- Purpose: stiffen a rover's deck where two solar wings are bolted to it. Two ribs share the work.
- Datum: the deck's underside, on the rover's centreline.
- Deck: 4.76 mm aluminium plate, with a solid strip 105 mm wide over the pair of ribs.
- Wing posts: bolted to that strip between the ribs, at 133 and 253 mm to either side.
- Load: each spread wing bends the deck with 100 N m, both at once.
- Frame sides: inner faces 293.65 mm to either side. Each has a window that begins 36 mm below the deck.
- Cable loops inside the frame rise to 81 mm below the deck.
- The frame is welded aluminium and stays dry.
- Four ribs a year.

Alone, the deck's strip has a modulus of only 105 × 4.76² ÷ 6 = 397 mm³, and 100 N m would stress it to about 250 MPa. Depth is the cheap cure, so each rib is a plate on edge, laser-cut from 4.76 mm 6061 and welded under the deck.

It is 60 mm deep between 220 mm left and right. Its half of the load, 50 N m, then gives 50,000 ÷ 2,856 = 18 MPa. The cable loops keep 21 mm of room below it.

Toward the ends it tapers to 30 mm. That lets it meet each frame side above the window, where there is metal to weld to. The rib is 587.3 mm long and fills the width between the sides.

CAD program (FreeCAD, mm):

```python
"""Wing rib. Two of them under the deck carry the 100 N m of each spread wing.
Drawn lying flat: y = 0 is the deck's underside, y points up, and x = 0 is the rover's centreline."""

import FreeCAD as App
import Part
from FreeCAD import Vector

PLATE = 4.76
SIDE_T = 6.35
FRAME_HALF = 300
FRAME_IN = FRAME_HALF - SIDE_T
WING_RIB_H = 60


points = [(-FRAME_IN, 0), (-FRAME_IN, -30), (-220, -WING_RIB_H), (220, -WING_RIB_H), (FRAME_IN, -30), (FRAME_IN, 0)]
outline = Part.makePolygon([Vector(x, y, 0) for x, y in [*points, points[0]]])

result = Part.Face(outline).extrude(Vector(0, 0, PLATE))
Part.show(result)
```
